- Grips one end of a toothed drive belt against a holder under a moving carriage.
- Belt: HTD 5M, 25 mm wide, on edge, teeth towards this part. Pitch 5 mm, teeth 1.94 mm high and 3.6 mm wide at the root, 1.74 mm from land to back.
- Holder: a flat face 40 mm long along the belt. Its bed for the belt's back is 25.6 mm wide and 1.5 mm deep.
- Heights from the belt's middle: the holder's face runs from −22 to +21 mm, where an overhang begins. Its M4 threads are at −17.5 and +16.5 mm, each 10 mm to both sides of the middle along the belt. The belt's teeth lie 2.5 mm, 7.5 mm and so on from that middle.
- The other strand runs 30 mm away from the holder's face.
- Pull: 570 N set tension plus up to 514 N of drive, reversing.
- 1,200 a year.

Friction alone shouldn't hold 1,084 N on a belt that may creep, so the plate meshes with the teeth. Eight grooves at 5 mm pitch use nearly the whole 40 mm and leave about 136 N a tooth.

The blank is laser-cut from 9.53 mm 6061-T6. Grooves and screw holes are milled in one set-up, so the teeth come true to the screws.

Each groove is 3.7 mm wide, and its floor's corners are rounded by 1.5 mm for a 3 mm ball-nosed cutter. At 2.2 mm deep it leaves 0.26 mm under the tooth, so the plate presses on the lands and not on the tips. The 1.74 mm belt in its 1.5 mm bed is then squeezed by 0.24 mm. The grooves are 28.7 mm long overall, so their round ends lie outside the belt's edges. They stay 0.4 mm clear of the upper screw holes.

The teeth are 3.6 mm wide at the root. Grooves of 3.175 mm, a single pass of a 1/8 inch cutter, would bite 0.21 mm into each flank with their sharp edges, just where the pull shears the tooth. At 3.7 mm they clear each flank by 0.05 mm, and their edges are rounded by 0.2 mm. That still leaves 0.9 mm of flat between them to press on the lands.

Four 4.5 mm holes stand above and below the belt. The plate is 42 mm high and ends 1 mm under the overhang.

The model, in CadQuery:

```python
"""Clamp plate. Its toothed face lies on z = 0 and looks up; y is the height, with the belt's middle at y = 35."""

import cadquery as cq

SIDES = (-1, 1)
CLEAR = {2: 2.4, 3: 3.4, 4: 4.5, 5: 5.5, 6: 6.6}  # clearance holes
BELT_PITCH, BELT_W, BELT_Z = 5, 25, 35
HOLDER_L = 40
HOLDER_Z0 = 13
CLAMP_T = 9.53
CLAMP_H = 42
CLAMP_GROOVE_W, CLAMP_GROOVE_DEPTH, CLAMP_GROOVES = 3.7, 2.2, 8  # the belt's teeth are 3.6 wide at the root
CLAMP_GROOVE_FLOOR_R, CLAMP_GROOVE_EDGE = 1.5, 0.2  # for a 3 mm ball-nosed cutter; round the mouths, to spare the teeth
CLAMP_SCREWS = [(e * 10, z) for z in (17.5, 51.5) for e in SIDES]


def clamp_plate_blank():
    return (
        cq.Workplane("XY")
        .center(0, HOLDER_Z0 + CLAMP_H / 2)
        .rect(HOLDER_L, CLAMP_H)
        .extrude(-CLAMP_T)
        .edges("|Z")
        .fillet(2)
    )


grooves = (
    cq.Workplane("XY", origin=(0, BELT_Z, 0))
    .rarray(BELT_PITCH, 1, CLAMP_GROOVES, 1)
    .slot2D(BELT_W + CLAMP_GROOVE_W, CLAMP_GROOVE_W, 90)
    .extrude(-CLAMP_GROOVE_DEPTH)
    .faces("<Z")
    .edges()
    .fillet(CLAMP_GROOVE_FLOOR_R)
)

# the mouths' edges lie inside the plate's outline
mouths = cq.selectors.BoxSelector(
    (-HOLDER_L / 2 + 0.5, HOLDER_Z0 + 5, -0.1),
    (HOLDER_L / 2 - 0.5, HOLDER_Z0 + CLAMP_H - 5, 0.1),
)

plate = clamp_plate_blank().cut(grooves)
plate = plate.faces(">Z").edges(mouths).fillet(CLAMP_GROOVE_EDGE)
plate = (
    plate.copyWorkplane(cq.Workplane("XY"))
    .pushPoints(CLAMP_SCREWS)
    .hole(CLEAR[4])
)

result = plate
```
